Holds the fast input shaft of a robot's last axis, between a pair of mitre gears and a strain-wave gear set. Datum: the wrist centre, z along the shaft, in mm.
- Two ball bearings, 8 × 19 × 6, at z = 27 to 33 and 46 to 52. They go in from opposite ends.
- Behind z = 26 sits the mitre gear, with 75 N on its teeth at about z = 13. Up to 4,500 rpm.
- In front, at z = 60, lies the set's fixed ring, Ø60, with twelve M3 screws on Ø54 that also hold this part. A turning cup of Ø43 begins in the same plane, and its Ø18.8 drive hub reaches back to z = 55.4.
- The housing in front has a Ø60 bore from z = 56.
- The wrist body leaves a Ø34.5 bore up to z = 51.5, and Ø66 beyond.
- 400 a year.

The gear set needs its input shaft on the same axis as its fixed ring. I turn the part from 6061 bar, with bearing bores and centring rim concentric.

It is a flange with a snout. The Ø60 flange is 5 mm thick and enters the housing's bore by 4 mm, which centres it. The twelve screws clamp it together with the ring. The Ø34 snout fits into the wrist body with 0.25 mm all round, so it doesn't fight the centring.

The bearings' middles are 19 mm apart. The gear's 75 N acts 17 mm behind the rear one and loads it with 75 × 36 / 19 = 142 N, which is little for its size. A 16 mm bore between them leaves a shoulder for each outer ring.

A recess 1 mm deep and 46 mm wide clears the turning cup, and a 22.8 mm bore leaves 2 mm round the drive hub.

The model, in CadQuery:

```python
"""Input cover."""

import cadquery as cq

CLEAR = {3: 3.4, 4: 4.5, 5: 5.5, 6: 6.6, 8: 9, 10: 11, 12: 13.5}

LEAD_IN = 0.5
SPLINE_D = 60
SPLINE_PCD = 54
WAVE_HUB = 18.8
BEARING_698 = (8, 19, 6)
BLOCK_X = (49.5, 63)
SNOUT_D = 34
MITRE_BACK = 26
SHIM = (8, 14, 1)
FIRST_BEARING = MITRE_BACK + SHIM[2]
NOSE_BEARING = 46
SPLINE_X = BLOCK_X[1] - 3  # the gear set's fixed ring begins here, 3 mm behind the wrist body's front face
INPUT_COVER_T = 5
CUP_ROOM = 46


def chamfered(profile):
    """A turned piece's half section as points; a corner (r, z, c) is broken by c."""
    points = []
    for before, corner, after in zip(profile[-1:] + profile[:-1], profile, profile[1:] + profile[:1]):
        here = cq.Vector(*corner[:2])
        broken = [here + (cq.Vector(*other[:2]) - here).normalized() * corner[2] for other in (before, after)] if len(corner) > 2 else [here]
        points += [(point.x, point.y) for point in broken]
    return points


def bearing_bores(first, second, proud=0):
    """A bore for two 698 bearings that go in from both ends, listed from the second down."""
    r, width = BEARING_698[1] / 2, BEARING_698[2]
    return [(r, second + width + proud, 0.3), (r, second), (r - 1.5, second), (r - 1.5, first + width), (r, first + width), (r, first, 0.3)]


INPUT_COVER_PROFILE = [(SNOUT_D / 2, FIRST_BEARING, 1), (SNOUT_D / 2, SPLINE_X - INPUT_COVER_T), (SPLINE_D / 2, SPLINE_X - INPUT_COVER_T, 0.3), (SPLINE_D / 2, SPLINE_X, LEAD_IN), (CUP_ROOM / 2, SPLINE_X),
                       (CUP_ROOM / 2, SPLINE_X - 1), (WAVE_HUB / 2 + 2, SPLINE_X - 1), (WAVE_HUB / 2 + 2, NOSE_BEARING + BEARING_698[2]), *bearing_bores(FIRST_BEARING, NOSE_BEARING)]

cover = (
    cq.Workplane("XZ")
    .polyline(chamfered(INPUT_COVER_PROFILE))
    .close()
    .revolve(360, (0, 0), (0, 1))
    .faces(">Z")
    .workplane(origin=(0, 0, SPLINE_X))
    .polarArray(SPLINE_PCD / 2, 0, 360, 12)
    .hole(CLEAR[3])
)

result = cover
```
